When a belt-driven axis runs away, this part stops its carriage, 43.7 kg at 3 m/s, with about 10 J more in the motor's rotor and the pulleys and up to 436 N of push from the motor, at the end of the rail, and is replaced after one such stop. It sits on a flat upright face, usable from 1 to 39 mm above the rail's seat, with two M4 threads 22 mm above that seat and 7 mm to each side of the rail's centre line; the rail is 20 mm wide and ends 23 mm from this face, and walls stand 45.5 mm to each side of the centre line. The belt, 30 mm wide, runs above the centre line with its teeth 41.5 mm above the seat. The carriage strikes with two flat faces, each 13 to 41 mm from the centre line and 5 to 41 mm above the seat, which are 49 mm from the mounting face at the end of normal travel and must stay at least 21 mm from it; the hall is dry and dusty, at 5 to 40 °C, and 800 are needed a year.

The carriage brings ½ x 43.7 x 3² = 197 J, the rotor and pulleys 10 J, and the motor's push 436 N x 21.3 mm = 9 J, so the stop must take 216 J in a short distance. Solid polyurethane, 90 Shore A, does this without a housing or moving parts, and is pressed in a mould.

Two pads, 25 x 32 mm at the foot, stand 27 mm to each side of the centre line, opposite the carriage's two faces, so the push is shared evenly. They are 45 mm long, which leaves 4 mm free after normal travel. I expect about 950 N/mm from the pair, still to be tested: √(2 x 216,000 / 950) = 21.3 mm, 2.7 mm short of the limit. Crushed by 47 %, a pad swells to about 34 x 44 mm on average, and to about 38 x 49 mm at mid-length, as its ends grip. Mid-length is short of the rail's end, but there the pad presses on the wall, the rail's seat and the belt's edge. It keeps free room toward the centre line and beside the belt, so it isn't locked solid. Look the belt over when the buffer is replaced.

A web 5.3 mm thick joins the feet, in front of the rail's end. Its two 6 mm holes take steel sleeves 5 mm long, so the screws tighten on steel and squeeze the web by only 0.3 mm. The sides have 0.5° of draft.

The model, in FreeCAD:

```python
"""Buffer. Two solid pads of polyurethane, 90 Shore A, together about 950 N/mm. The web between their feet takes the screws.
z = 0 is the mounting face. The origin lies on the rail's centre line, 22 mm above the rail's seat, and x runs across the rail."""

import math

import FreeCAD as App
import Part
from FreeCAD import Vector

STROKE, OVERRUN = 2150, 4
LENGTH = STROKE + 545
HOUSING_LENGTH = 100
BODY_END = LENGTH - HOUSING_LENGTH
HOME_X = BODY_END - 173
DRAFT = 0.5
SADDLE_LENGTH = 248
BUFFER_LENGTH = BODY_END - HOME_X - OVERRUN - SADDLE_LENGTH / 2
BUFFER_PAD, BUFFER_PAD_R, BUFFER_PAD_Y = (25, 32), 8, 27  # one on each side of the rail's centre line
BUFFER_WEB, BUFFER_GRIP, BUFFER_YS = 14, 5.3, (-7, 7)
BUFFER_SLEEVE = (4.2, 6, 5)


def inset(z):
    return z * math.tan(math.radians(DRAFT))


def pad_outline(z):
    """Rounded rectangle at height z; the draft shrinks the corner radii about fixed centres."""
    x = BUFFER_PAD[0] / 2 - BUFFER_PAD_R
    y = BUFFER_PAD[1] / 2 - BUFFER_PAD_R
    r = BUFFER_PAD_R - inset(z)
    corners = [(x, y, 0), (-x, y, 90), (-x, -y, 180), (x, -y, 270)]
    arcs = [Part.makeCircle(r, Vector(cx, cy, z), Vector(0, 0, 1), a, a + 90) for cx, cy, a in corners]
    edges = []
    for i, arc in enumerate(arcs):
        following = arcs[(i + 1) % 4]
        edges += [arc, Part.makeLine(arc.Vertexes[-1].Point, following.Vertexes[0].Point)]
    return Part.Wire(edges)


def bore(shape, places, d, depth):
    for p in places:
        shape = shape.cut(Part.makeCylinder(d / 2, depth, p - Vector(0, 0, depth)))
    return shape


pad = Part.makeLoft([pad_outline(0), pad_outline(BUFFER_LENGTH)], True, True)
pads = [pad.translated(Vector(y, 0, 0)) for y in (-BUFFER_PAD_Y, BUFFER_PAD_Y)]

# the web's ends lie inside the pads
foot = BUFFER_WEB / 2
top = foot - inset(BUFFER_GRIP)
section = Part.makePolygon([
    Vector(-BUFFER_PAD_Y, -foot, 0),
    Vector(-BUFFER_PAD_Y, foot, 0),
    Vector(-BUFFER_PAD_Y, top, BUFFER_GRIP),
    Vector(-BUFFER_PAD_Y, -top, BUFFER_GRIP),
    Vector(-BUFFER_PAD_Y, -foot, 0),
])
web = Part.Face(section).extrude(Vector(2 * BUFFER_PAD_Y, 0, 0))

buffer = web.multiFuse(pads).removeSplitter()
buffer = bore(buffer, [Vector(y, 0, BUFFER_GRIP) for y in BUFFER_YS], BUFFER_SLEEVE[1], BUFFER_GRIP)

result = buffer
Part.show(result)
```
